Job: throttle the air trapped at the end of a cylinder's stroke, set by the user with a screwdriver.

The hole that it works in, by depth from the cap's side face:
- 7 mm bore down to 7 mm, with a 0.3 mm lead-in
- M5 × 0.5 thread from 7.5 to 16.8 mm
- 4.5 mm clear hole to 21 mm
- there, the edge of a 2 mm hole, which it must shut or open gradually

Requirements:
- Air at 7.6 bar and more lies behind it. A 5 × 1 mm O-ring seals it and stops it turning by itself.
- It stays below the side face in normal use.
- If someone unscrews it under pressure, it must give warning long before it comes free.
- Quantity: 2,000 a year.

Fine control comes from a slim point on a fine thread. The point has a 30° included angle and runs from 3 mm down to 1.2 mm. One 0.5 mm turn changes its diameter at the seat by 0.27 mm, so the point leaves the 2 mm hole after three turns.

It is turned from C360 brass, which cuts cleanly at this size, and nickel plated. The 6.9 mm head has a 1 mm screwdriver slot. Its groove is 5.4 mm in diameter, which squeezes the 1 mm O-ring by 0.2 mm in the 7 mm bore.

The groove's place gives the warning. It ends 9.5 mm above the end of the thread, so the ring leaves the bore and air hisses out while 3 mm of thread, six turns, still hold. With the point shut, the head's top lies 2.25 mm below the side face.

The part in build123d (millimetres):

```python
"""Cushion needle. z = 0 is the top of its head."""

import math
from build123d import *

SQUARE = 42
MID = SQUARE / 2
LEAD = 0.3  # broken edges of the head
NEEDLE_SINK = 1.5
NEEDLE_SEAT_D = 2
NEEDLE_M, NEEDLE_PITCH, NEEDLE_THREAD_END, NEEDLE_THREAD_LEAD = 5, 0.5, 13, 0.4
NEEDLE_HEAD_D, NEEDLE_HEAD, NEEDLE_SLOT_W, NEEDLE_SLOT = 6.9, 4.5, 1, 1.2
NEEDLE_GROOVE_D = 5.4
NEEDLE_GROOVE_W = 1.4
NEEDLE_GROOVE_AT = 2.1
NEEDLE_RELIEF_D, NEEDLE_RELIEF = 4.2, 1.4
NEEDLE_STEM_D, NEEDLE_TIP_D, NEEDLE_TAPER = 3, 1.2, 15
NEEDLE_OPEN = 1.5  # turns from its seat as set
NEEDLE_RUN = 0.5 / math.tan(math.radians(NEEDLE_TAPER))  # length of the point for each mm of diameter
NEEDLE = round(MID - NEEDLE_SINK - NEEDLE_OPEN * NEEDLE_PITCH + (NEEDLE_SEAT_D - NEEDLE_TIP_D) * NEEDLE_RUN, 2)
NEEDLE_CONE = round(NEEDLE - (NEEDLE_STEM_D - NEEDLE_TIP_D) * NEEDLE_RUN, 2)
HANG = (Align.CENTER, Align.CENTER, Align.MAX)


def outline(points, plane=Plane.XY):
    """A closed sketch through the points."""
    with BuildSketch(plane) as sketch:
        with BuildLine():
            Polyline(*points, close=True)
        make_face()
    return sketch.sketch


head, root, neck, thread, stem = (d / 2 for d in (NEEDLE_HEAD_D, NEEDLE_GROOVE_D, NEEDLE_RELIEF_D, NEEDLE_M, NEEDLE_STEM_D))
groove, relief = NEEDLE_GROOVE_AT + NEEDLE_GROOVE_W, NEEDLE_HEAD + NEEDLE_RELIEF
profile = [(0, 0), (head - LEAD, 0), (head, LEAD), (head, NEEDLE_GROOVE_AT), (root, NEEDLE_GROOVE_AT), (root, groove), (head, groove),
           (head, NEEDLE_HEAD - LEAD), (head - LEAD, NEEDLE_HEAD), (neck, NEEDLE_HEAD), (neck, relief), (thread, relief),
           (thread, NEEDLE_THREAD_END - NEEDLE_THREAD_LEAD), (thread - NEEDLE_THREAD_LEAD, NEEDLE_THREAD_END), (stem, NEEDLE_THREAD_END),
           (stem, NEEDLE_CONE), (NEEDLE_TIP_D / 2, NEEDLE), (0, NEEDLE)]
with BuildPart() as needle:
    revolve(outline([(r, -depth) for r, depth in profile], Plane.XZ), Axis.Z)
    Box(2 * NEEDLE_HEAD_D, NEEDLE_SLOT_W, NEEDLE_SLOT, align=HANG, mode=Mode.SUBTRACT)

result = needle.part
```
